The wheel heads of a wire EDM have an open slot in which a grooved wheel guides the cutting wire. A cover is wanted that closes the slot's sloping mouth against spray and fingers, and comes off quickly for threading.

- The sloping face is 56.6 mm long and 40 mm wide. The slot runs along its whole middle and is 16 mm wide, which leaves a solid land of 12 mm on each side.
- The nearest wheel rim turns 8 mm below the face.
- The operator's hand passes close by when threading the wire, so nothing may stand out at the head's sides.
- Load: a push of 50 N by a finger.
- Environment: constant spray of water-based fluid with metal dust; the head leans up to 30°.
- Quantity: 100 a year.

A flat plate is enough, because it bridges only 16 mm and has 8 mm of room below it. I cut it by laser from 1.21 mm stainless 304, which needs no paint in the fluid.

At 56 x 39 mm it stays 0.5 mm inside the head's sides, so no edge catches the hand, and leaves only 0.3 mm of the slot open at each end. Corners of 2 mm radius leave no sharp point for the hand that threads the wire. The laser still leaves sharp edges all round, and they stand 1.21 mm above the face, so I have them deburred on both sides and broken by about 0.2 mm before the cover is fitted.

Two 3.4 mm holes for M3 screws lie 28 mm apart, each in the middle of a land. Two screws make removal quick. They sit 8 mm to one side of the plate's middle, along the slope.

The model, in build123d:

```python
"""Head cover."""

import math
from dataclasses import dataclass
from functools import cache
from itertools import count
from build123d import *

THIN = 1.21
SNUG = 0.02
WIRE_X = 381
UPPER_Z = 1175
LOWER_Z = 835
MAIN_R = 20
HEAD_W = 40
HEAD_SLOPE = ((-14, 47), (32, 14))
PITCH = {3: 0.5, 4: 0.7, 5: 0.8, 6: 1, 8: 1.25, 10: 1.5, 12: 1.75, 16: 2, 20: 2.5}
CLEARANCE = {3: 3.4, 4: 4.5, 5: 5.5, 6: 6.6, 8: 9, 10: 11, 12: 13.5, 16: 17.5}
COUNTERBORE = {3: 6.5, 4: 8, 5: 10, 6: 11, 8: 15, 10: 18, 12: 20}
CAP_HEAD = {3: (5.5, 2.5), 4: (7, 3), 5: (8.5, 4), 6: (10, 5), 8: (13, 6), 10: (16, 8), 12: (18, 10), 16: (24, 14)}  # diameter, key
BUTTON_HEAD = {3: (5.7, 2), 4: (7.6, 2.5), 5: (9.5, 3)}
HEX_HEAD = {8: (13, 5.3), 10: (16, 6.4), 12: (18, 7.5)}  # across flats, height
CAP = "ISO4762"
BUTTON = "ISO7380"
HEX = "ISO4017"
GRUB = "ISO4026"
DOWEL = "ISO2338"
CUT = Mode.SUBTRACT
RIGHT = (1, 0, 0)
BACK = (0, 1, 0)
UP = (0, 0, 1)
ACROSS = {"x": (Plane.YZ, RIGHT), "y": (Plane.XZ, BACK), "z": (Plane.XY, UP)}
UPSIDE_DOWN = Rot(180, 0, 0)


def wide(size, middle=0):
    return middle - size / 2, middle + size / 2


def grid(xs, ys, zs):
    """All points with these coordinates; a single number stands for itself."""
    xs, ys, zs = (v if isinstance(v, (tuple, list)) else (v,) for v in (xs, ys, zs))
    return [(x, y, z) for x in xs for y in ys for z in zs]


def heading(frame, way):
    return [round(v, 6) for v in (frame * Pos(way)).position - frame.position]


def facing(frame, point, out):
    """A frame on a face, with +z out of it."""
    return frame * Location(Plane(point, z_dir=out))


def outline(points):
    """A closed sketch; a third number rounds that corner."""
    with BuildSketch() as sketch:
        Polygon(*[p[:2] for p in points], align=None)
        for radius in sorted({p[2] for p in points if len(p) > 2}):
            fillet([sketch.vertices().sort_by_distance((*p[:2], 0))[0] for p in points if p[2:] == (radius,)], radius)
    return sketch.sketch


def push(axis, sketch, span, mode=Mode.ADD):
    """Extrudes a sketch over a span of an axis. Its coordinates are y, z across x; x, z across y; x, y across z."""
    plane, way = ACROSS[axis]
    extrude(Pos(Vector(way) * min(span)) * (plane * sketch), abs(span[1] - span[0]), dir=way, mode=mode)


def pads(axis, spans_u, spans_v, span, radius=0, mode=Mode.ADD):
    """A rectangle for each pair of spans, with rounded corners."""
    with BuildSketch() as sketch:
        for u in spans_u:
            for v in spans_v:
                with Locations((sum(u) / 2, sum(v) / 2)):
                    size = abs(u[1] - u[0]), abs(v[1] - v[0])
                    RectangleRounded(*size, radius) if radius else Rectangle(*size)
    push(axis, sketch.sketch, span, mode)


def slab(xs, ys, zs, radius=0, mode=Mode.ADD):
    pads("z", [xs], [ys], zs, radius, mode)


def hexagon(axis, flats, span, mode=Mode.ADD):
    with BuildSketch() as sketch:
        RegularPolygon(flats / 2, 6, major_radius=False)
    push(axis, sketch.sketch, span, mode)


def turned(axis, profile, mode=Mode.ADD):
    """Revolves a profile of (radius, place along the axis) points."""
    plane, about = {"x": (Plane.YX, Axis.X), "y": (Plane.XY, Axis.Y), "z": (Plane.XZ, Axis.Z)}[axis]
    revolve(plane * outline(profile), about, mode=mode)


def stepped(axis, start, steps, lead_in=0.5):
    """A shaft of (diameter, end) steps, with both ends chamfered."""
    profile = []
    for diameter, end in steps:
        profile += [(diameter / 2, start), (diameter / 2, end)]
        start = end
    (r0, first), *middle, (r1, last) = profile
    turned(axis, [(0, first), (r0 - lead_in, first), (r0, first + lead_in), *middle, (r1, last - lead_in), (r1 - lead_in, last), (0, last)])


@cache
def screw(standard, d, length):
    with BuildPart() as part:
        turned("z", [(0, -length), (d / 2 - 0.4, -length), (d / 2, 0.4 - length), (d / 2, 0), (0, 0)])
        if standard == CAP:
            head, key = CAP_HEAD[d]
            turned("z", [(0, 0), (head / 2, 0), (head / 2, 0.9 * d), (0.45 * head, d), (0, d)])
            hexagon("z", key, (0.45 * d, d), CUT)
        elif standard == BUTTON:
            head, key = BUTTON_HEAD[d]
            turned("z", [(0, 0), (head / 2, 0), (head / 2, 0.15 * d), (0.27 * head, 0.55 * d, 0.4 * d), (0, 0.55 * d)])
            hexagon("z", key, (0.2 * d, d), CUT)
        elif standard == HEX:
            hexagon("z", HEX_HEAD[d][0], (0, HEX_HEAD[d][1]))
        elif standard == GRUB:
            hexagon("z", d / 2, (-0.45 * d, 0), CUT)
    return part.part


@cache
def plain_pin(d, length, lead_in):
    with BuildPart() as part:
        stepped("z", 0, [(d, length)], lead_in)
    return part.part


def copies(name, count, first=1):
    return [f"{name}-{k}" for k in range(first, first + count)]


def put(names, way=UP, travel=100):
    """A step of the assembly."""
    return {"put": [names] if isinstance(names, str) else names, "from": list(way), "travel": travel}


@dataclass
class Screws:
    """Like screws or dowels at the same points of each frame. They come from `out`, pass `grip` before their thread, and lie `sink` deep.
    Those in a pocket leave it by the move `then`."""
    name: str
    standard: str
    d: int
    length: int
    grip: float
    frames: list
    points: list
    out: tuple
    sink: float = 0
    then: tuple = ()
    pitch: float = 0

    def __post_init__(self):
        self.pitch = self.pitch or PITCH[self.d]

    def seats(self, piece=Location()):
        """Where the heads bear, seen from a piece's frame."""
        return [piece.inverse() * facing(frame, point, self.out) for frame in self.frames for point in self.points]

    def placed(self):
        if self.standard == DOWEL:
            return [seat * Pos(0, 0, -self.length) * plain_pin(self.d, self.length, self.d / 10) for seat in self.seats()]
        return [seat * screw(self.standard, self.d, self.length) for seat in self.seats()]

    def names(self, frame=None):
        each = len(self.points)
        return copies(self.name, each * len(self.frames)) if frame is None else copies(self.name, each, frame * each + 1)

    def step(self, frame=None, beyond=1):
        at, travel = self.frames[frame or 0], self.length + self.sink + beyond
        if self.then:
            return {"put": self.names(frame), "path": [heading(at, Vector(self.out) * travel), heading(at, self.then)]}
        return put(self.names(frame), heading(at, self.out), travel)

    def steps(self):
        return [self.step(frame) for frame in range(len(self.frames))]


def cut_holes(holes):
    """Cuts holes of (mouth, diameter, depth) as one feature."""
    add([mouth * Solid.make_cylinder(d / 2, depth, -Plane.XY) for mouth, d, depth in holes if depth], mode=CUT)


def drill(piece, *groups):
    """Clearance holes and counterbores in the piece that stands at this frame."""
    seats = [(group, seat) for group in groups for seat in group.seats(piece)]
    cut_holes([*((seat, group.d + SNUG if group.standard == DOWEL else CLEARANCE[group.d], group.grip) for group, seat in seats),
               *((seat * Pos(0, 0, group.sink), COUNTERBORE[group.d], group.sink) for group, seat in seats if group.sink)])


WHEEL_X = WIRE_X - MAIN_R
HEADS = [Pos(WHEEL_X, 0, UPPER_Z), Pos(WHEEL_X, 0, LOWER_Z) * UPSIDE_DOWN]
SLOPE_MIDDLE, SLOPE_RUN = (Vector(HEAD_SLOPE[0]) + Vector(HEAD_SLOPE[1])) / 2, Vector(HEAD_SLOPE[1]) - Vector(HEAD_SLOPE[0])
HEAD_COVERS = [at * Pos(SLOPE_MIDDLE.X, 0, SLOPE_MIDDLE.Y) * Rot(0, math.degrees(math.atan2(-SLOPE_RUN.Y, SLOPE_RUN.X)), 0) for at in HEADS]
HEAD_COVER_SCREWS = Screws("Head cover screw", BUTTON, 3, 6, THIN, HEAD_COVERS, grid(8, wide(28), THIN), UP)


@cache
def make_head_cover():
    with BuildPart() as part:
        slab(wide(56), wide(HEAD_W - 1), (0, THIN), 2)
        drill(HEAD_COVERS[0], HEAD_COVER_SCREWS)
    return part.part


result = make_head_cover()
```
